This ring turns the upper half of a toy robot joint at up to 36 rpm, passing 0.27 N m (0.6 at peak) and 57 N of side load; 100,000 are needed a year. From the joint's axis and its rollers' plane, it carries six 5 × 2.5 mm rollers at 20.25 mm radius on radial 2 × 6 mm dowels, between tracks at z = −2.5 and +2.6, and three upright 3 × 6 × 2.5 mm bearings that run round a fixed sleeve of 14.4 mm radius, while a nine-tooth bevel pinion, module 0.8 at 18 mm, 25°, shifted out 0.2, drives it from an axis at z = −6.7, and a fixed floor lies under the ring at −4.7. The upper frame rests on it at z = −0.8, within 24.8 mm radius, with six 5.84 mm keys outward of the rollers and four 7 mm catches at 30°, 150°, 210° and 330°, whose faces at 23.25 mm radius end in barbs that hook under z = −2. About each catch the frame has a gap 9.5 mm wide, into which the ring may rise.

Teeth, roller seats and frame joint must share one axis, so they are one moulding. Acetal suits greased teeth and takes press fits. The body is 4 mm high inside the 5.1 mm between the tracks. Its bore stays 0.2 mm off the sleeve, so the upright bearings centre it.

Forty-five teeth face down, with roots rounded at 0.25 mm at the large end. Six pockets, 5.8 mm wide, open to both faces and outward; their outer ends grip the frame's keys with 0.04 mm of interference. The 1.95 mm dowel holes are drilled after moulding, so that all rollers lie at one height.

Three posts of 3.04 mm press into the upright bearings, over a shoulder that touches only the inner race. They also take the tooth force, at peak 600 / 16.3 = 37 N at the teeth's mean radius. When two of them share both loads, one can take (57 + 37) / cos 30° = 109 N, and its root sees 109 × 1.25 / 2.76 = 49 MPa, below the 60 MPa or more at which acetal yields. Slots in the rim let the catches through to hook beneath it. Hollows between the rollers keep the walls even.

CAD program (FreeCAD, mm):

```python
"""Rotating ring."""

import math
import FreeCAD as App
import Part
from FreeCAD import Vector

SLIP = 0.1
TIGHT = 0.04
LEAD_IN = 0.3
MODULE, PINION_TEETH, RING_TEETH, PRESSURE_ANGLE = 0.8, 9, 45, 25
SHIFT, BACKLASH, ROOT_R = 0.2, 0.08, 0.25  # the pinion is shifted out and the ring in
PINION_R, GEAR_R = MODULE * PINION_TEETH / 2, MODULE * RING_TEETH / 2
MOTOR_Z = -6.7
ROLLERS = 6
ROLLER_ANGLES = [k * 360 / ROLLERS for k in range(ROLLERS)]
ROLLER_W = 2.5
ROLLER_AT = 20.25
AXLE_D, AXLE_L, AXLE_HOLE, AXLE_MOUTH = 2, 6, 1.95, 2.4
AXLE_FROM = ROLLER_AT + ROLLER_W / 2 - AXLE_L  # each dowel ends flush with its roller
POCKET_FLOOR = 18.7
GUIDE_ANGLES, GUIDE_D, GUIDE_BORE, GUIDE_W = (90, 210, 330), 6, 3, 2.5
GUIDE_UNDER, GUIDE_SHOULDER, GUIDE_MOUTH = -0.55, 3.8, 5.4  # the shoulder bears on the inner race only
GUIDE_PLAY = 0.02
BORE_CLEAR = 0.2
SLEEVE_R = 14.4
GUIDE_AT = SLEEVE_R + GUIDE_PLAY + GUIDE_D / 2
CAGE_H, CAGE_R, CAGE_FLOOR, CAGE_POCKET, RIM_R = 4, 21.6, -0.8, 5.8, 24.8  # the rotating ring's body
SNAP_ANGLES = (30, 150, 210, 330)
SNAP_OUT = 23.25
SNAP_W = 7
SNAP_SLIT = 1.1
SNAP_PLAY = 0.05
BAR_IN, BAR_TOP = SNAP_OUT + SNAP_PLAY, -0.3


def both_sides(points):
    """A closed outline from its right half."""
    return [*points, *[(-y, z) for y, z in reversed(points)]]


def toward_apex(points, x):
    """A section of a bevel tooth at the large end, carried to x along the cone's rays."""
    return [(y * x / GEAR_R, z * x / GEAR_R) for y, z in points]


def polygon(points):
    """A face from its corners."""
    return Part.Face(Part.makePolygon([*points, points[0]]))


def turned(shape, angles):
    """Copies of a shape, turned about the ring's axis."""
    return [shape.rotated(Vector(0, 0, 0), Vector(0, 0, 1), angle) for angle in angles]


def rotating_ring_moulding():
    bore, rim, under = SLEEVE_R + BORE_CLEAR, GEAR_R + 0.1, -CAGE_H / 2
    tip, root = PINION_R - MODULE * (1 - SHIFT), PINION_R + MODULE * (1.1 + SHIFT)
    flank = math.tan(math.radians(PRESSURE_ANGLE))
    half_gap = (MODULE * (math.pi / 2 + 2 * SHIFT * flank) + BACKLASH) / 2

    # the gap between two teeth, with rounded corners at the root
    low = tip - 0.2
    round_y = half_gap + (PINION_R - root) * flank - ROOT_R * math.tan(math.radians((90 - PRESSURE_ANGLE) / 2))
    corner = [(round_y + ROOT_R * math.cos(math.radians(a)), root - ROOT_R + ROOT_R * math.sin(math.radians(a)))
              for a in (PRESSURE_ANGLE, (PRESSURE_ANGLE + 90) / 2, 90)]
    section = both_sides([(half_gap + (PINION_R - low) * flank, low), *corner])
    wires = []
    for x in (bore - 0.3, rim + 0.05):
        p = [Vector(x, y, MOTOR_Z + z) for y, z in toward_apex(section, x)]
        wires.append(Part.Wire([
            Part.LineSegment(p[0], p[1]).toShape(),
            Part.Arc(p[1], p[2], p[3]).toShape(),
            Part.LineSegment(p[3], p[4]).toShape(),
            Part.Arc(p[4], p[5], p[6]).toShape(),
            Part.LineSegment(p[6], p[7]).toShape(),
            Part.LineSegment(p[7], p[0]).toShape(),
        ]))
    gap = Part.makeLoft(wires, True, True)

    bar_w = SNAP_W + 2 * (SNAP_SLIT - SLIP)
    bar = polygon([Vector(x, -bar_w / 2, z) for x, z in (
        (BAR_IN, CAGE_FLOOR), (RIM_R, CAGE_FLOOR), (RIM_R, BAR_TOP), (BAR_IN + LEAD_IN, BAR_TOP), (BAR_IN, BAR_TOP - LEAD_IN))])
    bar = bar.extrude(Vector(0, bar_w, 0))
    bar = bar.common(Part.makeCylinder(RIM_R, CAGE_H, Vector(0, 0, -CAGE_H / 2))).removeSplitter()

    foot = Vector(GUIDE_AT, 0, CAGE_FLOOR)
    post = Part.makeCylinder(GUIDE_SHOULDER / 2, GUIDE_UNDER - CAGE_FLOOR, foot)
    post = post.fuse(Part.makeCylinder((GUIDE_BORE + TIGHT) / 2, GUIDE_UNDER + GUIDE_W - CAGE_FLOOR, foot)).removeSplitter()
    post = post.makeChamfer(LEAD_IN, [e for e in post.Edges if e.CenterOfMass.z > GUIDE_UNDER + GUIDE_W - 0.01])

    ring = polygon([Vector(x, 0, z) for x, z in (
        (bore - 0.06, MOTOR_Z + tip * bore / GEAR_R), (rim, MOTOR_Z + tip * rim / GEAR_R), (rim, under), (RIM_R, under), (RIM_R, CAGE_FLOOR),
        (CAGE_R, CAGE_FLOOR), (CAGE_R, -under), (bore + LEAD_IN, -under), (bore, -under - LEAD_IN))])
    ring = ring.revolve(Vector(0, 0, 0), Vector(0, 0, 1), 360)
    ring = ring.cut(turned(gap, [k * 360 / RING_TEETH for k in range(RING_TEETH)]))

    # cored out between the rollers; three of the hollows open to the bore and have a post for a guide roller
    floor = Vector(0, 0, CAGE_FLOOR)
    cores = Part.makeCylinder(CAGE_R - 1.2, CAGE_H, floor).cut(Part.makeCylinder(bore + 1.2, CAGE_H, floor))
    axle_w, pocket_w = AXLE_D + 2.2, CAGE_POCKET + 2.2
    axle_wall = Part.makeBox(2 * (ROLLER_AT - bore), axle_w, CAGE_H, Vector(bore, -axle_w / 2, CAGE_FLOOR))
    pocket_wall = Part.makeBox(2 * (ROLLER_AT - POCKET_FLOOR + 1.1), pocket_w, CAGE_H,
                               Vector(POCKET_FLOOR - 1.1, -pocket_w / 2, CAGE_FLOOR))
    cores = cores.cut(turned(axle_wall.fuse(pocket_wall).removeSplitter(), ROLLER_ANGLES))
    hollows = [core.makeFillet(0.4, [e for e in core.Edges if e.BoundBox.ZLength > CAGE_H / 2]) for core in cores.Solids]
    guide = Part.makeCylinder(GUIDE_D / 2 + LEAD_IN, CAGE_H, foot)
    guide = guide.fuse(Part.makeBox(GUIDE_D, GUIDE_MOUTH, CAGE_H, Vector(GUIDE_AT - GUIDE_D, -GUIDE_MOUTH / 2, CAGE_FLOOR)))
    ring = ring.cut(hollows).cut(turned(guide, GUIDE_ANGLES)).removeSplitter()
    ring = ring.fuse(turned(post, GUIDE_ANGLES)).removeSplitter()

    # slots for the catches, and roller pockets, open to the side and to both faces, whose mouths take the upper frame's keys
    slot_w = SNAP_W + 4 * SLIP
    slot = Part.makeBox(BAR_IN, slot_w, CAGE_H, Vector(0, -slot_w / 2, under))
    slot = slot.cut(Part.makeCylinder(CAGE_R, CAGE_H, Vector(0, 0, under)))
    pocket = Part.makeBox(10, CAGE_POCKET, CAGE_H, Vector(POCKET_FLOOR, -CAGE_POCKET / 2, under))
    ring = ring.cut(turned(slot, SNAP_ANGLES) + turned(pocket, ROLLER_ANGLES)).removeSplitter()
    return ring.fuse(turned(bar, SNAP_ANGLES)).removeSplitter()


moulding, point = rotating_ring_moulding(), 0.3 * AXLE_HOLE
# the axles' holes are drilled, so that all six lie at one height
drill = polygon([
    Vector(AXLE_FROM - point, 0, 0),
    Vector(AXLE_FROM, AXLE_HOLE / 2, 0),
    Vector(POCKET_FLOOR - (AXLE_MOUTH - AXLE_HOLE) / 2, AXLE_HOLE / 2, 0),
    Vector(POCKET_FLOOR, AXLE_MOUTH / 2, 0),
    Vector(POCKET_FLOOR, 0, 0),
]).revolve(Vector(0, 0, 0), Vector(1, 0, 0), 360)

result = moulding.cut(turned(drill, ROLLER_ANGLES)).removeSplitter()
Part.show(result)
```
